- Ratchet head and release arm of a torque wrench. Origin: drive axis, mid-thickness; x runs toward the hand.
- Drive gear: 31 mm across, 12.7 mm wide, with 24.85 mm hubs.
- Two pawls pivot on 4.85 mm heels at (30, ±6) and need room out to 16.5 mm from (15, 0). A 4 mm spring backs each.
- Reversing lever: 4.85 mm shank at x = 21, turning ±22 degrees, with a sprung 3.5 mm ball at radius 5 mm. Opposite the ball, a 2.3 mm peg at radius 3.7 mm reaches 1.2 mm into the head's floor and stops the lever at both ends.
- A 3 mm cover closes the socket side.
- Pivot pin: 5.9 mm, x = 48.
- The surrounding tube starts at x = 42.5 with a 19 mm bore. The arm strikes it at x = 211 after 1 degree.
- A 6 mm cube bears on the arm's end at x = 218. A fork with a 6.5 mm gap straddles that end.
- Load: 210 N·m from a hand at x = 349; each pawl can push 18.7 kN.
- Width limit 50 mm. Oil, damp, drops.
- 20,000 yearly.

One piece has to be a wide, pocketed head and a slim arm that ends 219 mm from the drive axis. I drop forge it in 42CrMo4, parted at mid-thickness with 5 degrees of draft, then turn the arm, mill the pockets, harden and chrome it.

The head is 20 mm thick and 45 mm wide. Its 13 mm deep pocket leaves a 4 mm floor, which carries one gear hub and the lever. The pawls' heels bear in round sockets cut into the pocket's wall, so their thrust goes straight into solid metal. Two conical dimples for the ball meet in a ridge, so it has nowhere flat to rest between them.

The arm is 17.5 mm thick at the pivot and tapers to 13 mm, which leaves 3 mm of swing at the strike. Where the taper ends, the moment is 94 N·m and the stress about 435 MPa. The end is a 6 mm tongue with a 1.2 mm deep seat for the cube.

The model, in build123d:

```python
"""Head."""

from math import cos, degrees, radians, sin, tan
from build123d import *

HEAD_T, NOSE_X, SHOULDER_X = 20, -22, 38.5
OVAL_ARCS = [(21, -70), (48, -40), (23, -35), (4, 55)]  # radius and turn, from the nose to the neck
FORGE_DRAFT, FORGE_STOCK, EDGE_R, CROWN_R = 5, 1, 4, 20
HUB_BORE = 25
SCREW_AT = (11, 14)
SCREW_HOLE = 3.4
SCREW_SINK = 6.8
LEVER_X, HEEL_AT, PIN_HOLE = 21, (30, 6), 5
FLOOR_Z, GEAR_ROOM_R, PAWL_ROOM_X, PAWL_ROOM_R = 6, 16, 15, 16.5
BAY_D = 10
BAY_W = 4.4
BAY_DEPTH = 0.8
BAY_ANGLE = 75
COVER_T = 3
COVER_R = 18
COVER_SPAN = 16
TAIL_D, TAIL_END_D, TAPER_X, TAIL_ROOT_R = 17.5, 13, (53, 130), 0.8  # the tail's root swings clear of the tube's mouth
FACE_Z = HEAD_T / 2
LEDGE_Z = COVER_T - FACE_Z
MID_Z = (FLOOR_Z + LEDGE_Z) / 2
THROW = 22
PEG_R = 3.7
PEG_D = 2.3
PEG_SLOT_W = 3
PEG_SLOT_DEPTH = 1.5
DETENT_R = 5
DIMPLE_D = 3.8
PEG_SLOT_ANGLE = THROW - degrees((PEG_SLOT_W - PEG_D) / 2 / PEG_R)
PIVOT_X = 48
PIVOT_HOLE = 6
ARM = 170
SEAT_W, SEAT_DEPTH, SEAT_SLOPE = 6.1, 1.2, 30
TONGUE_D = 10.5
TONGUE_T = 6
TONGUE_L = 7
SEAT_X = PIVOT_X + ARM
STRIKE_X = SEAT_X - TONGUE_L


def polar(r, angle, about=(0, 0)):
    return about[0] + r * cos(radians(angle)), about[1] + r * sin(radians(angle))


def both_sides(point):
    return [point, (point[0], -point[1])]


DETENT_AT = polar(DETENT_R, THROW, (LEVER_X, 0))
BAY_AT = polar(PAWL_ROOM_R + BAY_DEPTH - BAY_D / 2, BAY_ANGLE, (PAWL_ROOM_X, 0))
ON_Z = (Align.CENTER, Align.CENTER, Align.MIN)


def head_forging():
    """The head as it leaves the dies, parted at z = 0."""
    with BuildPart() as forging:
        with BuildLine() as oval:
            point, heading = (NOSE_X, 0), (0, 1)
            for radius, turn in OVAL_ARCS:
                arc = JernArc(point, heading, radius, turn)
                point, heading = arc @ 1, arc % 1
            mirror(about=Plane.XZ)
            JernArc(point, heading, point.Y, -180)
        with BuildSketch(Plane.XZ) as side:
            top, inner = FACE_Z + FORGE_STOCK, NOSE_X + 2 * EDGE_R
            drafted = NOSE_X + top * tan(radians(FORGE_DRAFT))
            Polygon((NOSE_X, 0), (drafted, -top), (inner, -top), (inner, top), (drafted, top), align=None)
            fillet(side.vertices().group_by(Axis.X)[1], EDGE_R)
            fillet(side.vertices().sort_by(Axis.X)[0], CROWN_R)
        sweep(path=oval.wire(), is_frenet=False)
        with BuildSketch():
            make_face(oval.edges())
            offset(amount=-2 * EDGE_R + 1)
        extrude(amount=top, both=True)
        with BuildSketch() as tail:
            root, tip, end = TAIL_D / 2 + FORGE_STOCK, TAIL_END_D / 2 + FORGE_STOCK, SEAT_X + SEAT_DEPTH + 2 * FORGE_STOCK
            Polygon((HEEL_AT[0], 0), (end, 0), (end - 0.7, tip), (TAPER_X[1], tip), (TAPER_X[0], root), (HEEL_AT[0], root), align=None)
            fillet(tail.vertices().sort_by(Axis.X)[-2], 2)
        revolve(axis=Axis.X)
    return forging.part


def tail_profile():
    root, end, tongue = TAIL_D / 2, TAIL_END_D / 2, TONGUE_D / 2
    return [(SHOULDER_X, root), (TAPER_X[0], root), (TAPER_X[1], end), (STRIKE_X, end), (STRIKE_X + end - tongue, tongue), (SEAT_X + SEAT_DEPTH, tongue)]


def ratchet_room():
    with BuildSketch() as room:
        Circle(GEAR_ROOM_R)
        with Locations((PAWL_ROOM_X, 0)):
            Circle(PAWL_ROOM_R)
    return room.sketch


def cover_outline(play=0):
    with BuildSketch() as outline:
        with Locations((COVER_SPAN / 2, 0)):
            SlotCenterToCenter(COVER_SPAN, 2 * (COVER_R - play))
    return outline.sketch


forging, room, recess = head_forging(), ratchet_room(), cover_outline()
with BuildPart() as head:
    add(forging)
    split(bisect_by=Plane.XY.offset(FACE_Z), keep=Keep.BOTTOM)
    split(bisect_by=Plane.XY.offset(-FACE_Z), keep=Keep.TOP)
    split(bisect_by=Plane.YZ.offset(SHOULDER_X), keep=Keep.BOTTOM)
    with BuildSketch():
        Polygon((SEAT_X + SEAT_DEPTH, 0), *tail_profile()[::-1], (SHOULDER_X, 0), align=None)
    revolve(axis=Axis.X)
    fillet(head.edges().filter_by(GeomType.CIRCLE).filter_by_position(Axis.X, SHOULDER_X - 0.01, SHOULDER_X + 0.01).sort_by(SortBy.LENGTH)[-1], TAIL_ROOT_R)
    with BuildSketch(Plane.YZ.offset(STRIKE_X)):
        Circle(TAIL_D / 2)
        Rectangle(TAIL_D, TONGUE_T, mode=Mode.SUBTRACT)
    extrude(amount=TONGUE_L + SEAT_DEPTH, mode=Mode.SUBTRACT)
    with BuildSketch(Plane.YZ.offset(SEAT_X)):
        Rectangle(SEAT_W, TAIL_D)
    extrude(amount=SEAT_DEPTH, taper=-SEAT_SLOPE, mode=Mode.SUBTRACT)
    with BuildSketch(Plane.XY.offset(-FACE_Z)):
        add(recess)
    extrude(amount=COVER_T, mode=Mode.SUBTRACT)
    with BuildSketch(Plane.XY.offset(LEDGE_Z)):
        add(room)
    extrude(amount=FLOOR_Z - LEDGE_Z, mode=Mode.SUBTRACT)
    with BuildSketch(Plane.XY.offset(FLOOR_Z)):
        SlotArc(CenterArc((LEVER_X, 0), PEG_R, 180 - PEG_SLOT_ANGLE, 2 * PEG_SLOT_ANGLE, mode=Mode.PRIVATE), PEG_SLOT_W)
    extrude(amount=PEG_SLOT_DEPTH, mode=Mode.SUBTRACT)
    with Locations((0, 0, MID_Z)), Locations(*both_sides(BAY_AT)):
        Cylinder(BAY_D / 2, BAY_W, mode=Mode.SUBTRACT)
    with Locations((0, 0, FLOOR_Z)), Locations(*both_sides(DETENT_AT)):
        Cone(DIMPLE_D / 2, 0, DIMPLE_D / 2, align=ON_Z, mode=Mode.SUBTRACT)
    Hole(HUB_BORE / 2)
    with Locations((LEVER_X, 0), *both_sides(HEEL_AT)):
        Hole(PIN_HOLE / 2)
    with Locations((PIVOT_X, 0)):
        Hole(PIVOT_HOLE / 2)
    with Locations((0, 0, FACE_Z)), Locations(*both_sides(SCREW_AT)):
        CounterSinkHole(SCREW_HOLE / 2, SCREW_SINK / 2, counter_sink_angle=90)

result = head.part
```
